This is the hub of a swinging arm that lowers the rear of a stair climber on to a landing. It turns on a fixed 32 mm axle between two frame plates and passes the actuator's torque to the arm.

1. The frame plates' inner faces lie 223 mm each side of the machine's middle. The hub needs about 0.5 mm of end play per side.
2. It runs on two plastic bushes, 36 mm outside, with 14 mm of shank and a 2 mm flange that rubs on the frame plate.
3. Two 5 mm arm plates sit 25 to 30 mm each side of the middle. Two 5 mm levers sit on the left, at 173.5 to 178.5 mm and 207.5 to 212.5 mm. All are fixed to the hub permanently, with holes cut to suit it.
4. To leave metal in those plates, the hub may be at most 46 mm outside.
5. The actuator pushes with up to 8 kN on a 107 mm lever.
6. 150 a year.

The hub carries torsion over its length and must be light and hollow, so precision steel tube is the natural start. I choose 40 mm outside with a 2.5 mm wall, in S355 because the levers and plates are welded on.

The worst torque is 8,000 × 0.107 = 856 N·m. Between levers and arm plates the tube's torsional modulus is 5,200 mm³, so the shear stress is 165 MPa before bending, against about 205 at yield. That is close enough to rule out a milder steel.

Its length is 441 mm. With two 2 mm bush flanges that leaves 0.5 mm of play at each frame plate.

The ends are bored to 36 mm for a depth of 16 mm, slightly more than the bush's shank, and chamfered 0.5 mm for pressing in. This leaves a 2 mm wall round the bushes. The left seat runs from 204.5 to 220.5 mm, right under the outer lever's welds, whose heat would pull a finished bore out of round and spoil the bush's fit. So the tube goes to the welder with its bore still 35 mm throughout; once the levers and plates are on, both seats are bored to 36 mm, in line, and chamfered. The program shows the tube after that boring. The rest of the bore stays as the tube comes, at 35 mm, clear of the axle.

CAD program (CadQuery, mm):

```python
"""Arm tube, drawn finished. It is welded with a plain bore; both bush seats are bored in line once the levers and plates are on."""

import cadquery as cq

LEAD_IN = 0.5
FRAME_Y = 223
ARM_TUBE_D, ARM_TUBE_WALL, ARM_BUSH = 40, 2.5, (32.15, 36, 16, 40, 2)  # flanged plastic bush for a 32 shaft
ARM_TUBE_Y = FRAME_Y - ARM_BUSH[4] - 0.5


def arm_tube_profile():
    r, seat, deep = ARM_TUBE_D / 2, ARM_BUSH[1] / 2, ARM_TUBE_Y - ARM_BUSH[2]
    half = [(r, ARM_TUBE_Y), (seat + LEAD_IN, ARM_TUBE_Y), (seat, ARM_TUBE_Y - LEAD_IN), (seat, deep), (r - ARM_TUBE_WALL, deep)]
    return half + [(x, -z) for x, z in half[::-1]]


profile = arm_tube_profile()

body = cq.Workplane("XZ").polyline(profile).close().revolve(360, (0, 0, 0), (0, 1, 0))

result = body
```
